- Front wiper of a scrubber's suction channel: it lets dirty water in under its edge, while a plain rear blade holds the water back.
- Datum: axis of the holding groove, a 5.2 mm bore with a 2.4 mm mouth pointing down, 406 mm long. The blade is slid in from the end.
- The holder's underside is 4.4 mm below the axis, the floor 17 mm below it at work.
- Rear blade: 2 mm thick, its middle 21.5 mm behind. Both ends of the channel between the blades must be shut; the holder's end plates do this only down to 11 mm below the axis.
- Suction leaves through one 25 mm port.
- The head presses down with only 40 N in all, shared with brush and rear blade.
- Wet grit and detergent; a wearing part. 1,000 a year for new machines.

The small pressing force rules out a stiff blade. I choose soft natural rubber, 2 mm thick and 20 mm deep from the axis, so the edge folds by 3 mm on the floor. With 15.6 mm free below the holder and a modulus near 3.5 MPa, it bends away at about π² x 3.5 x 271 / (4 x 15.6²) = 10 N.

Sixteen notches, 8 mm wide and 7 mm high, let water through. With the edge 3 mm down, roughly 400 mm² stay open, close to the port's 491 mm², so the air still moves fast at the floor.

A wing 2.4 mm thick at each end reaches back to within 1 mm of the rear blade and shuts the channel. Notches and wings rule out plain extruded strip, so the blade is pressed and vulcanised in a mould, lying flat. A 4.8 mm bead along the top slides into the groove.

Natural rubber swells in oil, so greasy floors will shorten its life.

The model, in CadQuery:

```python
"""Front blade. Notched; a wing at each end shuts the suction channel.

The groove's axis is the z axis, with z = 0 at one end; y points up and x to the rear blade.
"""

import cadquery as cq


def pair(x, y, dx, dy=0):
    return [(x + s * dx / 2, y + s * dy / 2) for s in (1, -1)]


CASSETTE_X = (-218, 188)
BLADES, BLADE_H, BLADE_T, BLADE_BULB = [(47, -11), (68.5, -11)], 20, 2, 2.4  # soft rubber, 60 Shore A: each folds under 11 N
NOTCHES, NOTCH = 16, (8, 7)  # they let water and air in under the front blade
CASSETTE_L = CASSETTE_X[1] - CASSETTE_X[0]

blade = (
    cq.Workplane("XY")
    .circle(BLADE_BULB)
    .extrude(CASSETTE_L)
    .moveTo(0, -BLADE_H / 2)
    .rect(BLADE_T, BLADE_H)
    .extrude(CASSETTE_L)
)

notches = (
    cq.Workplane("YZ", origin=(0, -BLADE_H, CASSETTE_L / 2))
    .rarray(1, CASSETTE_L / NOTCHES, 1, NOTCHES)
    .slot2D(2 * NOTCH[1], NOTCH[0])
    .extrude(BLADE_T, both=True)
)

wings = (
    cq.Workplane("YZ", origin=(BLADE_T / 2, 0, 0))
    .pushPoints(pair(8.5 - BLADE_H, CASSETTE_L / 2, 0, CASSETTE_L - 2.4))
    .rect(12, 2.4)
    .extrude(BLADES[1][0] - BLADES[0][0] - BLADE_T - 1, taper=1)
)

result = blade.cut(notches).union(wings)
```
